Behind the screen's column on a mobile robot, driver boards and cables must be closed off yet stay reachable. The cover lies on the rear face of a 30×60 mm tube that has M4 rivet nuts on its centre line at six heights, 450 to 1,725 mm above the floor in steps of 255. From that line, the column's outer skin has its inner face 15 mm to one side, and the column's visible edge is 73.5 mm to the other, where a soft 3 mm dust seal on the screen's back lies 33.6 mm in front of the tube's rear face and may not be loaded. That seal begins at 537 mm; below it there is only the screen's front glass, whose back lies 40.5 mm in front of the tube's rear face. The housing's lid is at 411 mm and another cover begins at 1,767; 150 a year.

Only one side is open, towards the screen, so the cover needs only one flange. It is 1.5 mm DC01, laser cut and folded once, 88.2 mm wide and 1,354.7 high.

From 535 mm up, the flange is 35.1 mm deep over the outside. That brings its edge just to the face of the dust seal: from 537 mm up it closes the gap without pressing on the screen. At that depth down to its foot, it would leave a slit 6.9 mm wide and 125 mm high to the front glass, open to boards and cables. So from its foot up to 535 mm the flange is 39 mm deep, which leaves 3 mm to the front glass for a strip of the same seal. That strip is asked of the screen's designer, on the back of the front glass: 3 mm thick, 9 wide and 125 long, from 412 mm up to the screen's back. Only 2.5 mm of its width may lie inside the column's edge, because the touch film's lead comes down 4 mm inside it. Until the strip is there, a slit 3 mm wide stays open along the deep part of the flange. The deep part ends 2 mm under the screen's back, so that it can't bear on it; a hole of 2 by 3.9 mm stays open there. The flange also stiffens the long sheet along the side that has no screws.

Gaps are small because the back is in view: 0.3 mm to the column's skin and to the cover above, and 1 mm over the lid, which has to come off separately. Six 4.5 mm holes match the rivet nuts, so a dealer reaches boards and cables with one key.

CAD program (FreeCAD, mm):

```python
"""Column cover. Its outside lies on z = 0, 1.5 behind the tube, and z runs forward; y is the height above the floor, and the rivet nuts' line is x = -375.5"""

import math
import FreeCAD as App
import Part
from FreeCAD import Vector

SKIN, SKIN_R = 1.5, 1.5
GAP = 0.3  # between covers that are screwed to one piece
ROOM = 1  # between rolled, folded or welded pieces that pass each other
CLEAR = {3: 3.4, 4: 4.5, 5: 5.5, 6: 6.6, 8: 9}  # ISO 273 clearance holes
HOUSING_Z = 411
COLUMN_X = -392
COLUMN_W = 90
SCREEN_TOP = 1765
COLUMN_FRONT = -20
CORE_W = 30
CORE_D = 60
COLUMN_IN = COLUMN_X + COLUMN_W
COLUMN_BACK = COLUMN_FRONT + CORE_D + 2 * SKIN
CORE_X = COLUMN_X + SKIN + CORE_W / 2
COVER_SCREW_Z = [450 + 255 * k for k in range(6)]
GLASS_Y, GLASS_T, PANEL_T, RESIN, BACK_GLASS_T = -5, 6, 1.5, 0.2, 2
OLED_T = PANEL_T + 2 * RESIN  # the panel is drawn with the optical resin on both its faces
PAD = 3
STACK = GLASS_T + OLED_T + BACK_GLASS_T
FLANGE_STEP = 535  # below this height the flange reaches on to the seal on the front glass; the screen's back begins 2 higher

BAR_Z = SCREEN_TOP + 2 * ROOM  # the glass stands on the deck, and the bar must not bear on it

fold, edge, foot, top = SKIN + SKIN_R, COLUMN_X + SKIN + GAP, HOUSING_Z + ROOM, BAR_Z - GAP
depth = COLUMN_BACK - GLASS_Y - STACK - PAD


def bend(r, angle):
    """A point of the bend at the foot of the section, by its radius and its angle from the flat face."""
    a = math.radians(angle)
    return Vector(COLUMN_IN - fold + r * math.sin(a), foot, fold - r * math.cos(a))


# The folded section, from the free edge round the bend to the end of the flange
corners = [
    Vector(COLUMN_IN, foot, depth),
    Vector(COLUMN_IN - SKIN, foot, depth),
]
section = Part.Wire([
    Part.LineSegment(Vector(edge, foot, 0), bend(fold, 0)).toShape(),
    Part.Arc(bend(fold, 0), bend(fold, 45), bend(fold, 90)).toShape(),
    Part.LineSegment(bend(fold, 90), corners[0]).toShape(),
    Part.LineSegment(corners[0], corners[1]).toShape(),
    Part.LineSegment(corners[1], bend(SKIN_R, 90)).toShape(),
    Part.Arc(bend(SKIN_R, 90), bend(SKIN_R, 45), bend(SKIN_R, 0)).toShape(),
    Part.LineSegment(bend(SKIN_R, 0), Vector(edge, foot, SKIN)).toShape(),
    Part.LineSegment(Vector(edge, foot, SKIN), Vector(edge, foot, 0)).toShape(),
])
cover = Part.Face(section).extrude(Vector(0, top - foot, 0))

# The deeper flange below the step
cover = cover.fuse(Part.makeBox(
    SKIN, FLANGE_STEP - foot, COLUMN_BACK - GLASS_Y - GLASS_T - PAD - fold,
    Vector(COLUMN_IN - SKIN, foot, fold),
)).removeSplitter()

holes = [Part.makeCylinder(CLEAR[4] / 2, SKIN + 2, Vector(CORE_X, z, -1)) for z in COVER_SCREW_Z]
cover = cover.cut(holes)

result = cover
Part.show(result)
```
